Your part guides two sliding racks and holds their motor. z = 0 is the motor's front face.

Motor: Ø28, boss Ø16 × 2 mm, shaft Ø6 × 16 mm, four M3 threads 5 mm deep on a 22 mm circle at 45°. Pinion: Ø14.4, z = 8.95 to 16.75.

Racks: one on each side of the pinion, 5.6 to 20.6 mm from the axis, z = 8.95 to 16.95. They are 36.5 mm long, of stainless steel, and travel 10.5 mm along x, which is 0°. A cover closes them at z = 17, with M3 screws on a 55 mm circle at 60, 120, 240 and 300°.

Outside: a Ø65 bore with a stop at z = 0, and four radial M3 screws at 45, 135, 225 and 315°, z = 4. A board hangs from three M2.5 pillars on a 54 mm circle at 90, 210 and 330°.

Each rack is driven with 62 N and grips with 35 N at z = 60. Greased; weight counts. 1,000 a year.

The grip acts 47 mm above the middle of the racks and tries to tip them. Over about two thirds of a rack's length that makes 35 × 47 / 24 = 69 N on the edges of its guide. Plain aluminium would gall, so the head is 6061, hard anodised, and the greased racks run straight on it. Separate guide rails would add parts and height.

It is turned from bar to Ø64.92. Two ways are then milled right across, 15.15 mm wide and 8.1 mm deep. Play is 0.05 mm behind the rack and 0.1 mm on the tooth side. The rib between them is opened to Ø18 for the pinion.

A Ø16.1 bore centres the motor. Its screws have 3.6 mm of metal under their heads, so M3 × 8 enters 4.4 of the 5 mm of thread, and the heads stay below the racks. On the motor's side a ring pocket 8 mm wide and 6 mm deep saves weight, and still leaves 2.9 mm under the ways.

CAD program (CadQuery, mm):

```python
"""Gripper head. The motor's front face, z = 0 in the brief, lies at z = 86 here."""

import math
import cadquery as cq

SEAT_PLAY = 0.04
EDGE = 0.3  # how far each rim hole's cutter stands out of the face; the turned edges are broken by 0.2
BREAK = 0.2
PITCH = {2.5: 0.45, 3: 0.5}
CLEAR = {3: 3.4}
POST_STUD = 6
SHELL_END = 108
BODY_BORE = 32.5
FRAME_R = BODY_BORE - SEAT_PLAY
HEAD_T = 17
HEAD_SCREWS_UP = 4
COVER_T = 5
COVER_SCREWS = 27.5
HEAD_POCKET = (19, 8, 6)  # round the gear motor: radius, width, depth
COVER_Z = SHELL_END - COVER_T
HEAD_Z = COVER_Z - HEAD_T
PILLAR_R = 27
MODULE = 0.8
PINION_TEETH = 16
RACK_H = 8
RACK_BACK = 20.6
PINION_R = MODULE * PINION_TEETH / 2
RACK_Z = COVER_Z - RACK_H - 0.05
GRIP_SHAFT = 6  # shaft diameter
GRIP_BOSS = 16  # centring boss diameter
GRIP_PCD = 22  # bolt circle
GRIP_N = 4  # tapped holes
MOTOR_GRIP = 3.6
RACK_WAY = (PINION_R - MODULE - 0.1, RACK_BACK + 0.05, RACK_Z - 0.05)  # inner flank, outer flank, floor


def polar(r, angle, z=0):
    return (r * math.cos(math.radians(angle)), r * math.sin(math.radians(angle)), z)


def tapped(d, thread, over=0):
    """Sizes for cboreHole: core diameter, thread diameter, thread depth, core depth."""
    pitch = PITCH[d]
    return d - pitch, d, thread + over, thread + 2.5 * pitch + over


inner, outer, floor = RACK_WAY
pilot, bore, pocket = GRIP_BOSS / 2 + 0.05, GRIP_SHAFT / 2 + 2, PINION_R + 2.6
step = HEAD_Z + 2.5

# Turned body, half a section as (r, z)
head = (
    cq.Workplane("XZ")
    .polyline([
        (pilot, HEAD_Z + BREAK), (pilot + BREAK, HEAD_Z),
        (FRAME_R - BREAK, HEAD_Z), (FRAME_R, HEAD_Z + BREAK),
        (FRAME_R, COVER_Z - BREAK), (FRAME_R - BREAK, COVER_Z),
        (pocket + BREAK, COVER_Z), (pocket, COVER_Z - BREAK),
        (pocket, floor),
        (bore + BREAK, floor), (bore, floor - BREAK),
        (bore, step + BREAK), (bore + BREAK, step),
        (pilot, step),
    ])
    .close()
    .revolve(360, (0, 0, 0), (0, 1, 0))
)

# Ring pocket round the gear motor
ring_r, ring_width, ring_depth = HEAD_POCKET
head = head.cut(
    cq.Workplane("XY", origin=(0, 0, HEAD_Z))
    .circle(ring_r + ring_width / 2)
    .circle(ring_r - ring_width / 2)
    .extrude(ring_depth)
)

# Rack ways
way_y = (inner + outer) / 2
head = head.cut(
    cq.Workplane("XY", origin=(0, 0, floor))
    .pushPoints([(0, way_y), (0, -way_y)])
    .rect(3 * FRAME_R, outer - inner)
    .extrude(HEAD_T)
)

# Motor screws and cover screws, from the top
top = cq.Workplane("XY", origin=(0, 0, COVER_Z))
head = (
    head.copyWorkplane(top)
    .polarArray(GRIP_PCD / 2, 45, 360, GRIP_N)
    .cboreHole(CLEAR[3], 6, HEAD_T - MOTOR_GRIP, HEAD_T + 1)
    .copyWorkplane(top)
    .pushPoints([polar(COVER_SCREWS, a)[:2] for a in (60, 120, 240, 300)])
    .cboreHole(*tapped(3, 6))
)

# Pillar studs, from below
under = cq.Workplane(cq.Plane(origin=(0, 0, HEAD_Z), xDir=(-1, 0, 0), normal=(0, 0, -1)))
head = (
    head.copyWorkplane(under)
    .polarArray(PILLAR_R, 90, 360, 3)
    .cboreHole(*tapped(2.5, POST_STUD + 0.7))
)

# Head screws, round the rim
for angle in (45, 135, 225, 315):
    rim = cq.Plane(
        origin=polar(FRAME_R + EDGE, angle, HEAD_Z + HEAD_SCREWS_UP),
        xDir=(0, 0, 1),
        normal=polar(1, angle),
    )
    head = (
        head.copyWorkplane(cq.Workplane(rim))
        .pushPoints([(0, 0)])
        .cboreHole(*tapped(3, 6.5, EDGE))
    )

result = head
```
